A technician draws a 1.2 kg power supply out of its bay by this piece, against the grip of the rear connector.

- Pull: 100 N straight forward, with bare fingers. Leave at least 20 mm of clear room for them.
- Seat: two M3 screws, one 32 mm above the other, which stand 3.6 mm out of a flat wire guard's eyes. The eyes are 6.4 mm across.
- The case is 41 mm high and the screws are centred on its height; stay within it.
- A switch begins 5 mm to the right of the screws' centre line.
- On the left, a swinging wire comes to rest against this piece.
- It is handled often and seen first, in room air.
- 10,000 a year.

With only 5 mm to the switch, the grip must be narrow, so I make it an upright U of round rod. I use 6 mm stainless 304: it needs no plating and can be polished. The rod covers 3 mm on each side of the screws' line and leaves 1.5 mm of wall round an M3 thread.

The crossbar's centre line stands 31.7 mm out, so fingers have 28.7 mm behind it and 26 mm between the legs. That takes one finger hooked behind the bar; whether it pulls 100 N in comfort must be tested. Taken as simply supported over 32 mm, the bar sees 100 × 32 / 4 / 21.2 = 38 MPa.

The U is 38 mm high, inside the case's 41 mm. Its two bends of 5.5 mm centre-line radius are tight for the rod and ask for a ductile grade. The legs stay straight for 26 mm, well past the 8 mm drilling. The thread is 6 mm deep, so the 3.6 mm of screw never bottoms.

The part in FreeCAD (millimetres):

```python
"""Handle."""

import math

import FreeCAD as App
import Part
from FreeCAD import Vector

FAN_HOLES = 32
HANDLE_D, HANDLE_REACH, HANDLE_R, HANDLE_TAP, HANDLE_DRILL = 6, 31.7, 5.5, 6, 8

X = Vector(1, 0, 0)
ends = [Vector(0, 0, FAN_HOLES / 2), Vector(0, 0, -FAN_HOLES / 2)]

bend_x = HANDLE_REACH - HANDLE_R
bend_z = FAN_HOLES / 2 - HANDLE_R
mid = HANDLE_R * math.sqrt(0.5)

top = Vector(bend_x, 0, FAN_HOLES / 2)
upper = Vector(HANDLE_REACH, 0, bend_z)
lower = Vector(HANDLE_REACH, 0, -bend_z)
bottom = Vector(bend_x, 0, -FAN_HOLES / 2)

HANDLE_PATH = Part.Wire([
    Part.LineSegment(ends[0], top).toShape(),
    Part.Arc(top, Vector(bend_x + mid, 0, bend_z + mid), upper).toShape(),
    Part.LineSegment(upper, lower).toShape(),
    Part.Arc(lower, Vector(bend_x + mid, 0, -bend_z - mid), bottom).toShape(),
    Part.LineSegment(bottom, ends[1]).toShape(),
])

# Round stock bent through the points.
profile = Part.Wire([Part.Circle(ends[0], X, HANDLE_D / 2).toShape()])
handle = HANDLE_PATH.makePipeShell([profile], True, False)

for end in ends:
    handle = handle.cut(Part.makeCylinder(1.5, HANDLE_TAP, end, X))  # M3
    handle = handle.cut(Part.makeCylinder(1.25, HANDLE_DRILL, end, X))

result = handle
Part.show(result)
```
